- Housing of an adjustable relief valve in a coolant circuit; 1,500 a year.
- Datum: manifold face; z outward along the axis.
- Manifold: G1/2 female, 14 deep.
- Poppet: 45° cone, closing on an 8 mm edge at z 4. Its guide is 15.9 across, at z 13 to 18 shut, and lifts by 4.
- Spring: 13 outside, up to 29 N.
- Adjusting stem, fully in: 15.9 land from z 37 with a 1.5 mm O-ring at z 39.2, then M20 × 1.5 from z 49.5 to 57.5. It travels 7.9 outward, must stop at both ends and must not come out.
- Spill pipe: 9.52 copper, square to the axis at z 9, its end 9 from the axis.
- A panel at z 69 has a hole for the screwdriver.
- Water or glycol, up to 8 bar, 6 L/min.

Seat, guide bore and thread must share one axis, so all three are turned in one chucking from 27 mm hexagon bar. The hexagon also gives the spanner its grip. Brass C360 cuts cleanly, solders to the copper pipe and suits the coolant.

An 8 mm passage ends in a sharp seat at z 4. The 16 mm bore behind it guides the poppet and runs straight to z 48. With the stem fully out, the O-ring's middle is at about 47, so it still seals in the bore.

A step at z 49.5 stops the stem inward. Outward, a circlip in a groove at z 65.4 stops its thread after 7.9 mm. The clip enters through a plain 20.1 mm bore ahead of the thread.

The side outlet has an 8 mm bore, the same area as the seat, so the whole flow leaves at 2 m/s. Its 9.6 mm socket is 4.5 deep and leaves a 0.8 mm shoulder for the pipe. The body ends at z 68, just inside the panel.

The part in FreeCAD (millimetres):

```python
"""Relief body."""

import math

import FreeCAD as App
import Part
from FreeCAD import Vector

Y = Vector(0, 1, 0)
Z = Vector(0, 0, 1)
G12 = (20.96, 1.814)
M20_FINE = (20, 1.5)
MOUTH = 0.4
STEM_CLIP = (21, 1, 2.3, 4.2)  # DIN 472 20: groove, thickness, width, lugs
CLIP_PLAY, CLIP_BORE = 0.1, 20.1  # the circlip goes in through a plain bore ahead of the thread
SPILL_SOCKET = 9.6
SPILL_DEEP = 4.5
SPILL_BORE = 8
FITTING_FLATS = 27
RELIEF_LONG, RELIEF_NOSE, RELIEF_SEAT, RELIEF_SEAT_Z, RELIEF_BORE, RELIEF_OUT_Z, STEM_THREAD = 68, 11, 8, 4, 16, 9, M20_FINE
STEM_Z = 37
STEM_ZS = (12.5, 20.5)
STEM_TRAVEL = 7.9
STEM_STOP_Z, STEM_CLIP_Z, THREAD_RELIEF = STEM_Z + STEM_ZS[0], STEM_Z + STEM_ZS[1] + STEM_TRAVEL, 3


def rod(start, way, d, length):
    """A cylinder from a point."""
    return Part.makeCylinder(d / 2, length, start, way)


def stud_end(size, long):
    """Section of a male thread under a shoulder at z = 0, from its chamfer to its relief."""
    d, pitch = size
    root = round(d - 1.5 * pitch, 1)
    return (root, -long), (d, (d - root) / 2 - long), (d, -THREAD_RELIEF), (root, 1 - THREAD_RELIEF), (root, 0)


def crown(flats, z):
    """Section of the chamfer that takes off a hexagon's corners at its upper end."""
    return (1.2 * flats, z - 0.07 * flats), (0.96 * flats, z)


def hexagon(flats, z0, z1):
    r = flats / math.sqrt(3)
    corners = [Vector(r * math.cos(math.radians(a)), r * math.sin(math.radians(a)), z0) for a in range(0, 360, 60)]
    outline = Part.makePolygon(corners + corners[:1])
    return Part.Face(outline).extrude(Vector(0, 0, z1 - z0))


def turned(*profile):
    """A body of revolution about z, from the (diameter, z) corners of its section."""
    corners = [Vector(d / 2, 0, z) for d, z in profile]
    section = Part.Face(Part.makePolygon(corners + corners[:1]))
    return section.revolve(Vector(0, 0, 0), Z, 360)


def hexagon_fitting(size, nose, long):
    """Hexagon bar with a male thread below it."""
    bar = hexagon(FITTING_FLATS, -nose, long)
    return bar.common(turned((0, -nose), *stud_end(size, nose), (1.2 * FITTING_FLATS, 0), *crown(FITTING_FLATS, long), (0, long)))


d, run_out = STEM_THREAD[0], STEM_STOP_Z + THREAD_RELIEF
body = hexagon_fitting(G12, RELIEF_NOSE, RELIEF_LONG)
for hole in ((SPILL_SOCKET, SPILL_DEEP), (SPILL_BORE, FITTING_FLATS / 2)):
    body = body.cut(rod(Vector(0, -FITTING_FLATS / 2, RELIEF_OUT_Z), Y, *hole))
body = body.cut(turned(
    (0, -RELIEF_NOSE), (RELIEF_SEAT, -RELIEF_NOSE), (RELIEF_SEAT, RELIEF_SEAT_Z), (RELIEF_BORE - 0.2, RELIEF_SEAT_Z), (RELIEF_BORE - 0.2, RELIEF_SEAT_Z + 0.6),
    (RELIEF_BORE, RELIEF_SEAT_Z + 0.6), (RELIEF_BORE, STEM_STOP_Z - 1.5), (RELIEF_BORE + 1, STEM_STOP_Z), (d + 0.4, STEM_STOP_Z), (d + 0.4, run_out), (d, run_out),
    (d, STEM_CLIP_Z), (CLIP_BORE, STEM_CLIP_Z), (CLIP_BORE, RELIEF_LONG - MOUTH), (CLIP_BORE + 2 * MOUTH, RELIEF_LONG), (0, RELIEF_LONG)))
body = body.cut(rod(Z * STEM_CLIP_Z, Z, STEM_CLIP[0], STEM_CLIP[1] + CLIP_PLAY))

result = body.removeSplitter()
Part.show(result)
```
